An encoder rides on the end of a motor shaft on its own bearings. Its body must not turn, yet must follow the shaft's end as it shifts up to 0.11 mm sideways and a little along the axis. Design the link between body and motor cover.

All radii are from the shaft's axis. The body has a flat boss of radius 21 with three M3 threads on radius 16.5, at 90, 210 and 330 degrees. Outside the boss it steps back 2 mm, out to radius 28. The cover has a flat face from radius 28 to 36 with M3 threads on radius 32 at 0 and 180 degrees; inside that it is hollow, 3.5 deep. The two faces may stand up to 1 apart. The encoder's hub turns within radius 8.

Resonance in rotation should lie above 400 Hz, and the sideways force below 120 N. The motor runs for 20,000 h. 3,000 needed yearly.

One flat spring can be stiff in rotation and yielding in the other directions. It is laser-cut from hard 301 stainless strip, 0.5 mm thick, and the two faces stand just that far apart.

A ring of 22 bore and 41 outside is screwed to the boss. Two arms, 3 mm wide, curve round it between radii 23 and 26 and end in ears on the cover. There they have free space on both sides: the body's step behind and the cover's hollow in front.

Each arm sweeps 115 degrees. A shorter arm would be stiffer sideways and load the encoder's bearings more. I estimate 97 N at the full shift, 385 MPa at the arms' roots and a resonance near 530 Hz; all three are still to be tested. The roots are where fatigue would begin, so they are blended with radii of 1 and 3 mm.

The part in OpenSCAD (millimetres):

```openscad
// Tether.

$fn = 180;

CLEAR_3 = 3.4;
TETHER_T = 0.5;
TETHER_RING = [11, 20.5];
TETHER_ARM = [23, 26];
TETHER_SWEEP = 115;
TETHER_EAR_R = 32;
TETHER_SCREW_R = 16.5;
TETHER_ANGLES = [90, 210, 330];
TETHER_BLENDS = [1, 1, 3];  // at the arms' roots: on the ring, on their inner and on their outer edge

arm_r = (TETHER_ARM[0] + TETHER_ARM[1]) / 2;
arm_w = TETHER_ARM[1] - TETHER_ARM[0];
eps = 0.1;

function polar(r, angle) = [r * cos(angle), r * sin(angle)];
function circle_of(r, angles) = [for (a = angles) polar(r, a)];

EAR_HOLES = circle_of(TETHER_EAR_R, [0, 180]);
TETHER_HOLES = circle_of(TETHER_SCREW_R, TETHER_ANGLES);

// Rounds the inner corners only.
module blend(r) {
    offset(r = -r) offset(r = r) children();
}

// A slot along x, between the centres of its round ends.
module slot(from, to, width) {
    hull()
        for (x = [from, to])
            translate([x, 0]) circle(d = width);
}

module root() {
    rotate(TETHER_SWEEP) slot(TETHER_RING[1] - 1, arm_r - 1, 2 * arm_w);
}

// A curved arm with its root and its ear, corners still sharp.
module arm() {
    polygon(concat(
        circle_of(TETHER_ARM[1], [0 : TETHER_SWEEP]),
        circle_of(TETHER_ARM[0], [TETHER_SWEEP : -1 : 0])
    ));
    root();
    slot(arm_r + 1, TETHER_EAR_R, 7.5);
}

// A ring with two curved spring arms: stiff against turning, soft along the axis,
// and long enough to follow the shaft's end across it.
module tether_face() {
    difference() {
        union() {
            blend(TETHER_BLENDS[0]) {
                circle(TETHER_RING[1]);
                for (turn = [0, 180]) rotate(turn) root();
            }
            for (turn = [0, 180]) rotate(turn) {
                blend(TETHER_BLENDS[1]) arm();
                difference() {
                    blend(TETHER_BLENDS[2]) arm();
                    circle(arm_r);
                }
            }
        }
        circle(TETHER_RING[0]);
        for (p = concat(TETHER_HOLES, EAR_HOLES))
            translate(p) circle(d = CLEAR_3);
    }
}

linear_extrude(TETHER_T) tether_face();
```
